This link joins the shoulder end and the elbow end of a robot arm. At each end a flange is bonded into it: a spigot 80.92 mm across and 32 mm long, behind a flat shoulder. The two shoulders are 266 mm apart; measure from either one. The epoxy wants a gap of 0.04 mm all round.

On each shoulder, outside the link, sit ten screws with 7 mm heads on a 95 mm circle, and they must go in and out after bonding. A thin bundle of wires runs through the middle.

The joints can put 150 N·m into the link, as bending or as twist, and it should give so little that the hand doesn't sway. It works outdoors. Two a year.

For stiffness with little mass, the link should be as wide as the screws allow. Their heads reach in to 88 mm, so the tube is 86 mm outside and clears them by 1 mm. It starts as drawn 6061 tube of 90 x 5 mm, is skimmed and bored on the lathe, and then anodised.

The middle keeps its 80 mm bore. Each end is bored to 81 mm for 33 mm, which gives the epoxy its gap and the spigot 1 mm of spare depth. Turning these seats also makes them rounder than drawn tube comes.

The thinnest wall is 2.5 mm, at the seats. There 150 N·m gives 11 N/mm². Along its whole length the tube bends by only 150,000 x 266 / (69,000 x 674,500) = 0.0009 rad, or 0.05°. Strength is ample; the size is there for stiffness.

The model, in CadQuery:

```python
"""Upper arm tube. z runs along its axis: one flange's shoulder is at z = 14.5, the other's at z = 280.5."""

import cadquery as cq

LEAD_IN = 0.5
STEP_LEAD_IN = 0.1

UPPER_ARM = 425
SPIGOT = 10
DOWEL_SEAT = 4.5
SHOULDER = 65  # x of the branch's face
UPPER_TUBE = 86
UPPER_TUBE_BORE = 80
TUBE_FLANGE = SPIGOT + DOWEL_SEAT
UPPER_TUBE_LENGTH = UPPER_ARM - 2 * SHOULDER
FLANGE_SPIGOT = (81, 74, 32)  # the tube's seat across, the spigot's bore and length: each flange is bonded into the tube, and the shoulder's peak torque shears the epoxy with 0.9 N/mm2
TUBE_END = UPPER_TUBE_LENGTH - TUBE_FLANGE
SEAT_DEPTH = FLANGE_SPIGOT[2] + 1

result = (
    cq.Workplane("XY", origin=(0, 0, TUBE_FLANGE))
    .circle(UPPER_TUBE / 2)
    .circle(UPPER_TUBE_BORE / 2)
    .extrude(TUBE_END - TUBE_FLANGE)
    # flange seats
    .faces("<Z").workplane().hole(FLANGE_SPIGOT[0], SEAT_DEPTH)
    .faces(">Z").workplane().hole(FLANGE_SPIGOT[0], SEAT_DEPTH)
    # lead-ins at the ends of the bore, then at the ends of the tube
    .edges(cq.selectors.RadiusNthSelector(0)).chamfer(STEP_LEAD_IN)
    .faces("<Z or >Z").edges().chamfer(LEAD_IN)
)
```
